In a flooded thruster tunnel, a motor pod passes through the hub of a support and stops on a shoulder. This part pulls it tight from behind.
- The hub's rear face is the datum: 38 mm outside, with a 33 mm bore.
- The pod carries an M32 × 1 outside thread from the datum to 9 mm behind it. Further back the pod is 30 mm across.
- The pod's lead, with a 13 mm plug on its end, must pass through when a pod is changed.
- The tunnel's bore is 110 mm, and its curved mouth lies at most 17 mm behind the datum. A spanner comes in from there.
- Peak thrust is about 48 N either way, with 0.6 N m of torque about the pod's axis.
- Water flows past, so it shouldn't stand out beyond the hub.
- Permanent sea water, next to aluminium. Yearly need: 20.

The 48 N load is small, so access and water flow set the shape. It is a plain ring, 38 mm outside to match the hub and 9 mm long to use all of the pod's thread. It slides over the 30 mm tail and the lead's plug. Nothing in a plain ring locks its thread, and the motor's torque reverses and could work it loose. So it goes on with medium threadlocker, which a spanner still breaks when a pod is changed. On anodised threads that sets slowly and weakly, so both threads get its activator first.

Two flats, 36 mm across, take an open spanner. They cover only the rear half of the length, so the front half stays round and bears on the hub all the way round. At the flats 2 mm of metal is left over the thread, and elsewhere 3 mm.

Aluminium 6061 matches the pod and its support, so the ring adds no second metal to theirs. But the lead's gland and the motor's shaft close by are of stainless steel, and bare aluminium pits in permanent sea water, so the ring is hard anodised, 25 µm thick. The pod's thread is cut 0.17 mm under size, which leaves room for the coats of both. The ring is turned from bar, bore and thread in one chucking with the front face, which keeps that face square to the thread. Both outer edges are broken.

The model, in CadQuery:

```python
"""Pod nut, along x: its rear end lies at x = 0, and its front face, at x = 9, bears on the hub's rear face."""

import cadquery as cq

EDGE = 0.4  # broken edges
POD_R = 19
POD_THREAD_R = 16  # M32 x 1, goes on with medium threadlocker and its activator
POD_NUT_L = 9
POD_NUT_FLATS = 36
NUT_OUT = [(0, POD_R - 0.6), (0.6, POD_R), (POD_NUT_L - EDGE, POD_R), (POD_NUT_L, POD_R - EDGE)]


def spanner_flats(across, x0, x1):
    return (
        cq.Workplane("XY")
        .pushPoints([((x0 + x1) / 2, side * (across / 2 + 5)) for side in (-1, 1)])
        .box(x1 - x0, 10, 2 * across)
    )


nut = (
    cq.Workplane("XY")
    .polyline(NUT_OUT + [(POD_NUT_L, POD_THREAD_R), (0, POD_THREAD_R)])
    .close()
    .revolve(360, (0, 0, 0), (1, 0, 0))
    .cut(spanner_flats(POD_NUT_FLATS, 0, POD_NUT_L / 2))
)

result = nut
```
